This part joins the handlebar of a child's tricycle to the steering tube and lets a parent raise the bar.

Heights are along the steering axis, from the top of the steering tube.

- Steering tube: bored 22.4 mm down to 83 mm below the datum, slit at the top and drawn shut by a clamp.
- A plastic cover hides the clamp up to 10 mm above the datum.
- Handlebar: a straight 22 mm steel tube set crosswise, its axis 140 mm up at the lowest setting.
- A lamp housing closes round this part through a 22.2 mm hole, from 20 mm up.
- The bar must rise at least 20 mm. At least 55 mm must always stay in the steering tube, and the parent must be able to see that limit.
- Load: 200 N down at one end of the bar, 182 mm from the middle, at any height.
- Rain and scratches. One per tricycle, 50,000 a year.

A straight tube does the whole job: it slides, it is clamped, and it carries the bar. I use 22 × 1.5 mm S235. With 60 µm of powder it measures 22.12 mm, which slides in the 22.4 mm bore and passes the housing's hole.

The tube is 217 mm long, with 82 mm in the steering tube at the lowest setting. It can rise 27 mm before only 55 mm is left. A ring is cut round it 65 mm above its foot, and it appears at the cover's top edge exactly then. The groove is round-bottomed and only 0.2 mm deep, because it lies where the tube bends.

200 N at 182 mm gives 36.4 Nm. The grooved section has a modulus of 397 mm³, so the nominal stress is about 92 MPa, against a yield of 235 MPa. The top is coped to the 22 mm bar and welded, before coating.

CAD program (OpenSCAD, mm):

```openscad
// Stem, at its lowest setting. Z runs up the steering axis from the front axle; the top of the steering tube is at z = 287.

$fn = 96;

TUBE_WALL = 1.5;
STEERER_TOP = 287;
BAR_D = 22;
BAR_AT = 427;
STEM_FOOT = 205;
COPE_EAR = 5;
COVER_AT = 265;
COVER_H = 32;
STEM_LEAST = 55;
MARK_R = 1.5;
MARK_DEPTH = 0.2;
MARK_AT = STEM_FOOT + STEM_LEAST + COVER_AT + COVER_H - STEERER_TOP;

module stem() {
    translate([0, 0, STEM_FOOT])
        linear_extrude(height = BAR_AT - COPE_EAR - STEM_FOOT)
            difference() {
                circle(d = BAR_D);
                circle(r = BAR_D / 2 - TUBE_WALL);
            }
}

module bar() {
    translate([0, 0, BAR_AT])
        rotate([0, 90, 0])
            cylinder(d = BAR_D, h = 2 * BAR_D, center = true);
}

module mark() {
    translate([0, 0, MARK_AT])
        rotate_extrude()
            translate([BAR_D / 2 - MARK_DEPTH + MARK_R, 0])
                circle(r = MARK_R);
}

difference() {
    stem();
    bar();
    mark();
}
```
